To lock a folding arm of a spraying quadcopter, a hand lever pulls a stud to 2 kN and lies along the arm's tube in flight, in mist and dirt; 1,600 are needed a year. Take the pivot as datum, with x toward the motor and y toward the tube, lever shut: two ears 23.6 mm apart hold a 6 mm pin each, which stands 5.8 mm inward with the last 0.6 mm bevelled, the stud's 10 mm cross pin sits at (60, 2.5), and the stud, a 6.35 mm hexagon, runs from there back to its anchor at (-38, 0); its threaded end stands 5.5 mm past the cross pin's axis, and 12 mm before it is screwed home. The lever rests on a keeper, 11 mm wide, whose top is at y = 3.5 from x = 75.5 to 85, and carries a safety catch of 6.35 mm plate on a 4 mm pin at (84, -2) with a 4.4 mm coil spring at x = 93; the arm's root lies at y = 11.5 as far as x = 8 and at 12.5 from there to x = 36, and the tube's surface at y = 16.

Shut, the stud's line passes the pivot by 1 mm on the tube's side, so its 2 kN press the lever onto the keeper with about 2 N m. But the stud then lies where a through pivot pin would be. The lever is therefore a fork: a 9 mm slot runs from the pivot past the cross pin, and each cheek turns on its own pin.

It is milled from 6061-T6 bar, 23 mm wide. The cheeks are 7 mm thick, enough for a 6 mm lined bush in each. Less the 0.3 mm gap at the ear, the 0.4 mm by which the bush is sunk and the pin's bevel, each pin bears on 4.5 mm of its bush. The bushes see 2,000 / (2 × 6 × 4.5) = 37 MPa, which PTFE-lined bronze carries easily. The cheeks themselves, 14 mm high, are pressed with only 10 MPa. The pin holes are reamed before the slots part them, so they stay in line.

Toward the tip a 6.8 mm slot takes the catch, with a shallow pocket for its spring. The end turns away from the tube, so that fingers get under it. Anodising protects it.

CAD program (CadQuery, mm):

```python
"""Lock lever."""

import cadquery as cq

LEAD_IN = 0.4
LOCATOR_D = 4
PIN_D = 10
LEVER_W, LEVER_SLOT, LEVER_R, LEVER_CRANK, LEVER_L = 23, 9, 7, 60, 112
LEVER_BUSH_D = 8
LEVER_REST = 3.5
PAST_CENTRE = 2.5
DOWEL_PRESS = 0.03
CATCH_PIVOT = (84, -2)
CATCH_SLOT = 6.8
CATCH_FLOOR = -4.7
COIL_X = 9
COIL_SEATS = (-6.2, 3.8)
COIL_POCKET = 4.6

LEVER_SLOT_END, LEVER_FLOOR = LEVER_CRANK + 14, CATCH_PIVOT[1] + CATCH_FLOOR
LEVER_POCKET = (CATCH_PIVOT[0] + COIL_X, LEVER_FLOOR, 0)


def drill(centre, d):
    """A cutter for a hole right across the lever."""
    return cq.Workplane("XY").center(*centre).circle(d / 2).extrude(LEVER_W, both=True)


def lever_blank():
    """About its pivot. It lies on the keeper once the stud has passed dead centre."""
    r, eye, (x, _) = LEVER_R, PAST_CENTRE + PIN_D / 2 + 3, CATCH_PIVOT
    # corners (x, y) or (x, y, radius)
    points = [(0, -r), (LEVER_CRANK, -r, 40), (x + 12, LEVER_FLOOR - 4.3, 20), (LEVER_L - 2, -18.5, 2), (LEVER_L + 1, -14.5, 2), (x + 15, LEVER_FLOOR - 0.3, 7), (x + 5, LEVER_REST, 5),
              (LEVER_CRANK + 9.5, LEVER_REST, 4.2), (LEVER_CRANK + 6, eye, 6), (LEVER_CRANK - 10, eye, 10), (LEVER_CRANK - 22, r, 20), (0, r)]
    blank = (
        cq.Workplane("XY")
        .polyline([p[:2] for p in points])
        .threePointArc((-r, 0), (0, -r))
        .close()
        .extrude(LEVER_W / 2, both=True)
    )
    for px, py, radius in (p for p in points if len(p) == 3):
        blank = blank.edges("|Z").edges(cq.selectors.NearestToPointSelector((px, py, 0))).fillet(radius)
    return blank


lever = lever_blank()
lever = lever.cut(
    cq.Workplane("XZ")
    .center(LEVER_SLOT_END / 2 - 10, 0)
    .slot2D(LEVER_SLOT_END + 20, LEVER_SLOT)
    .extrude(30, both=True)
)
# for the catch
lever = lever.cut(
    cq.Workplane("XY", origin=(LEVER_CRANK, LEVER_FLOOR, 0))
    .box(LEVER_L - LEVER_CRANK, 20 - LEVER_FLOOR, CATCH_SLOT, centered=(False, False, True))
)
lever = lever.cut(
    cq.Workplane("XZ", origin=LEVER_POCKET)
    .circle(COIL_POCKET / 2)
    .extrude(CATCH_FLOOR - COIL_SEATS[0])
)

for centre, d in (((0, 0), LEVER_BUSH_D), ((LEVER_CRANK, PAST_CENTRE), PIN_D)):
    lever = lever.cut(drill(centre, d))
# A chamfer on each hole's mouth.
lever = (
    lever.faces("<Z or >Z")
    .edges("%CIRCLE")
    .filter(lambda e: e.IsClosed())
    .chamfer(LEAD_IN)
)
lever = lever.cut(drill(CATCH_PIVOT, LOCATOR_D - DOWEL_PRESS))

result = lever
```
